An operator's console on a chemical cabinet is a welded box of 10 mm polypropylene sheets, purged with nitrogen against acid fumes; this part closes its right end. Zero is the front sheet's outer face and the floor's underside, with distances to the rear and up. The front sheet rises to 377 mm. From there a sloping sheet leans back at 41° to the roof, whose upper face is at 603 mm and which starts 260 mm back. The back sheet's outer face is at 479 mm. These sheets have tabs on their ends, 30 mm long and 5 mm high, with a 4 mm radius at each root: front and back sheets at heights of 52 and 332 mm, the roof at 312 and 422 mm back. The end must be gas-tight and show a clean outside. 25 a year.

The neighbours are 10 mm PP, so this is too, and it can be hot-gas welded to them. I rout it from one sheet, 485 mm deep and 607 mm high, in a single setting with the mortises facing up.

Its outline follows the box but stands 3 mm proud of front, slope and back, and 4 mm above the roof. That ledge gives the weld bead a corner to lie in; flush edges would leave none.

Six mortises take the tabs. They are 5.5 mm deep, so a 5 mm tab never bottoms before the sheets meet, and 4.5 mm of unbroken sheet keeps the nitrogen in and the outside plain. Across its thickness each sheet has 0.2 mm of play, which sets its position for welding without a jig. Extruded sheet can be some 0.4 mm over its nominal 10 mm, though, and its tabs would then be 0.2 mm too thick for a mortise of 10.2 mm; so the front, back and roof sheets are measured first, and each mortise is routed 0.2 mm wider than its own sheet. The program has a thickness for each of the three, which stands at the nominal 10 mm until the measured one is entered. Lengthwise they are 45 mm, because the tabs' root radii need room. Floor and sloping sheet have no tabs and simply butt against the face. The lower edge is flush with the floor's underside, so with a square edge the floor's seam would have no corner outside for a bead, and the end wouldn't be gas-tight there. The lower inner edge therefore has a bevel of 5 mm at 45° along its whole 485 mm; a V cutter makes it in the same setting, and the bead fills it from below.

The part in FreeCAD (millimetres):

```python
"""Console right side.

x runs to the rear and y up; the brief's zero lies at x = 18, y = 1018.
z = 0 is the inner face; its mortises look down here, so turn the part over for routing.
"""

import FreeCAD as App
import Part
from FreeCAD import Vector
from math import cos, radians, tan

WALL = 10
LEDGE = 3  # the sides stand proud for the weld bead
MORTISE = 45
MORTISE_DEEP = 5.5
MORTISE_PLAY = 0.2
FRONT_T, BACK_T, ROOF_T = 10, 10, 10  # nominal; enter each sheet's measured thickness before routing
BEVEL = 5  # takes the floor's weld bead
CONSOLE_Y, CONSOLE_BACK = 15, 500
CONSOLE_Z, KNEE_Z, CONSOLE_TOP, SLOPE = 1018, 1396, 1625, 41
FACE_Y, CONSOLE_REAR_Y = CONSOLE_Y + LEDGE, CONSOLE_BACK - LEDGE - WALL
RIDGE_Y = CONSOLE_Y + (CONSOLE_TOP - KNEE_Z) / tan(radians(SLOPE))
ROOF_Z = CONSOLE_TOP - LEDGE / cos(radians(SLOPE))
ROOF_TENONS = (330, 440)
SIDE_TENONS = (1070, 1350)
CUTTER_R = 4


def mortises(part, face, places):
    """Blind, in the part's face at that height; each is (x, y, angle, thickness of its sheet)."""
    mouths = []
    for x, y, angle, t in places:
        width = t + MORTISE_PLAY
        mouth = Part.makeBox(MORTISE, width, 2 * MORTISE_DEEP, Vector(-MORTISE / 2, -width / 2, -MORTISE_DEEP))
        mouth = mouth.makeFillet(CUTTER_R, [e for e in mouth.Edges if e.BoundBox.ZLength > MORTISE_DEEP])
        mouth.rotate(Vector(0, 0, 0), Vector(0, 0, 1), angle)
        mouth.translate(Vector(x, y, face))
        mouths.append(mouth)
    return part.cut(mouths)


inner_face = 0

outline = [(CONSOLE_Y, CONSOLE_Z), (CONSOLE_BACK, CONSOLE_Z), (CONSOLE_BACK, CONSOLE_TOP), (RIDGE_Y, CONSOLE_TOP), (CONSOLE_Y, KNEE_Z)]
profile = Part.makePolygon([Vector(x, y, 0) for x, y in outline + outline[:1]])
side = Part.Face(profile).extrude(Vector(0, 0, WALL))
side = side.makeChamfer(BEVEL, [e for e in side.Edges if e.BoundBox.YMax < CONSOLE_Z + 1 and e.BoundBox.ZMax < inner_face + 1])  # lower inner edge
side = mortises(side, inner_face, [(y + WALL / 2, z, 90, t) for y, t in ((FACE_Y, FRONT_T), (CONSOLE_REAR_Y, BACK_T)) for z in SIDE_TENONS] + [(y, ROOF_Z - WALL / 2, 0, ROOF_T) for y in ROOF_TENONS])

result = side
Part.show(result)
```
